- Job: a removable lid in the top of a robot's side housing; it carries the emergency stop button.
- Datum: the button's axis on the housing's flat top; x aft, y outward.
- Opening: x -103.5 to 36.5 mm, from the housing's open inner edge at y -23 out to y 16.5, with its outer aft corner cut off. Ahead of x -58 the top curves down on a 130 mm radius; beyond y 10 it rounds off on a 17 mm radius.
- Button: 22 mm barrel, nut below, head 42 mm across.
- Support: a ledge under the lid everywhere except within 15 mm of the axis. M3 threads in it can be placed along x.
- The button is struck by hand. The lid must come off from above with a key.
- 100 a year, indoors.

The lid has to continue a curved top, so it is printed in PA12 powder like a piece of that surface and painted. The paint is signal yellow (RAL 1003), not the housing's white: the ground behind an emergency stop has to be yellow (ISO 13850). Outward the button's head covers the lid's edge, so the yellow shows mainly ahead of the head, for about 80 mm, and aft of it, for 15 mm. Its upper face follows both curves; at the front edge it lies 8 mm lower than at the button.

A blow on the button passes into the ledge only 4 mm from the hole's edge, so 2.5 mm of thickness is enough. The hole is 22.3 mm, the standard panel size for a 22 mm unit.

Two countersunk M3 screws sit 27 mm fore and aft of the axis. That puts their heads 2.6 mm outside the 42 mm mushroom, so a key reaches them with the button in place. The countersinks are 1.7 mm deep and leave 0.8 mm of plastic below. Outer corners are rounded 6 mm.

CAD program (build123d, mm):

```python
"""Right button panel, the lid in the top of the side housing (the pod). The button's axis stands at x -17, y 253; the flat top lies at z 354."""

import functools
import math
from build123d import *

HALF_W = 300
POD_IN = 230
POD_OUT = 280
POD_Z0 = 220
POD_Z1 = 354
POD_NOSE_X, POD_TAIL_X, POD_NOSE_R, POD_SHOULDER_R = -168, 169, 35, 17
POD_FLANK_X, POD_FLANK_R = -50, 1050
POD_BROW_X, POD_BROW_R, POD_RUMP_X, POD_RUMP_R = -75, 130, 120, 140
POD_HEEL = ((132, POD_Z0), (POD_TAIL_X, 266))
POD_SWEEP = ((116, POD_IN), (POD_TAIL_X, 251))
HATCHES = {-1: (((-120, POD_IN - 1), (-114, 261), (-3, 261), (8, 249), (8, POD_IN - 1)), (-22, 247.5), 20),
           1: (((-120, POD_IN - 1), (-114, 269), (8, 269), (19, 257), (19, POD_IN - 1)), (-17, 253), 27)}
HATCH_T = 2.5
HATCH_R = 6
BUTTON_HOLE = 22.3


def polar(centre, radius, angle):
    return centre[0] + radius * math.cos(math.radians(angle)), centre[1] + radius * math.sin(math.radians(angle))


def across(sketch, y0=POD_IN - 20, y1=POD_OUT + 20):
    """A side view (x, z) drawn out across the pod."""
    with BuildPart(mode=Mode.PRIVATE) as prism:
        extrude(Plane.XZ.offset(-y0) * sketch, amount=y1 - y0, dir=(0, 1, 0))
    return prism.part


def shape(points, grow=0):
    with BuildSketch(mode=Mode.PRIVATE) as sketch:
        with BuildLine():
            Polyline(points, close=True)
        make_face()
        if grow:
            offset(amount=grow, kind=Kind.INTERSECTION)
    return sketch.sketch


@functools.cache
def pod_crown(inset=0):
    """All that lies under the pod's top line."""
    top, low = POD_Z1 - inset, POD_Z0 - 20
    brow, rump = polar((POD_BROW_X, POD_Z1 - POD_BROW_R), POD_BROW_R - inset, 150), polar((POD_RUMP_X, POD_Z1 - POD_RUMP_R), POD_RUMP_R - inset, 55)
    with BuildSketch(mode=Mode.PRIVATE) as side:
        with BuildLine():
            TangentArc((POD_BROW_X, top), brow, tangent=(-1, 0))
            Polyline(brow, (brow[0], low), (rump[0], low), rump)
            TangentArc((POD_RUMP_X, top), rump, tangent=(1, 0))
            Line((POD_BROW_X, top), (POD_RUMP_X, top))
        make_face()
    return across(side.sketch)


@functools.cache
def pod_body(inset=0):
    """The pod's skin, or the room so far inside it; it runs on past the inner face, the tail and the lower edge."""
    out, nose, back, tail = POD_OUT - inset, POD_NOSE_X + inset, POD_IN - 10 - inset, POD_TAIL_X + 12 + inset
    heel = (tail, POD_OUT - POD_FLANK_R + math.sqrt((POD_FLANK_R - inset) ** 2 - (tail - POD_FLANK_X) ** 2))
    with BuildPart(mode=Mode.PRIVATE) as body:
        with BuildSketch(Plane.XY.offset(POD_Z0 - 5 - inset)):
            with BuildLine():
                FilletPolyline((nose, back), (nose, out), (POD_FLANK_X, out), radius=POD_NOSE_R - inset)
                TangentArc((POD_FLANK_X, out), heel, tangent=(1, 0))
                Polyline(heel, (tail, back), (nose, back))
            make_face()
        extrude(amount=200, dir=(0, 0, 1))
        add(pod_crown(inset), mode=Mode.INTERSECT)
        crown = [e for e in body.edges() if e.bounding_box().min.Z > POD_Z0 + 50 and e.center().Y > back + 1 and e.center().X < tail - 1]
        blends = [e for e in crown if e.geom_type == GeomType.LINE and abs(e.tangent_at().Y) > 0.99 and e.center().X > nose + 1]
        fillet([e for e in crown if e not in blends], POD_SHOULDER_R - inset)
    return body.part


@functools.cache
def pod_trim():
    """What lies inside the shell's free edges."""
    with BuildPart(mode=Mode.PRIVATE) as trim:
        with BuildSketch():
            with BuildLine():
                TangentArc(*POD_SWEEP, tangent=(1, 0))
                Polyline(POD_SWEEP[1], (POD_TAIL_X, HALF_W), (-HALF_W, HALF_W), (-HALF_W, POD_IN), POD_SWEEP[0])
            make_face()
        extrude(amount=400, dir=(0, 0, 1))
        (x0, z0), (x1, z1) = POD_HEEL
        add(across(shape([(-HALF_W, z0), (x0, z0), (2 * x1 - x0, 2 * z1 - z0), (2 * x1 - x0, 400), (-HALF_W, 400)])), mode=Mode.INTERSECT)
    return trim.part


def hatch_zone(side, grow=0):
    with BuildPart(mode=Mode.PRIVATE) as zone:
        with BuildSketch(Plane.XY.offset(POD_Z1 - 30)) as outline:
            add(shape(HATCHES[side][0], grow))
            fillet([v for v in outline.vertices() if v.Y > POD_IN], HATCH_R + grow)
        extrude(amount=40, dir=(0, 0, 1))
    return zone.part


def button_place(side):
    return (*HATCHES[side][1], POD_Z1)


def hatch_screws(side):
    _, (x, y), away = HATCHES[side]
    return [(x + s * away, y, POD_Z1) for s in (1, -1)]


side = 1

with BuildPart() as panel:
    add(pod_body())
    add(hatch_zone(side) & pod_trim(), mode=Mode.INTERSECT)
    add(pod_crown(HATCH_T), mode=Mode.SUBTRACT)
    with Locations(button_place(side)):
        Hole(BUTTON_HOLE / 2)
    with Locations(*hatch_screws(side)):
        CounterSinkHole(3.4 / 2, 6.8 / 2, counter_sink_angle=90)

result = panel.part  # painted signal yellow, RAL 1003, as the ground of the emergency stop
```
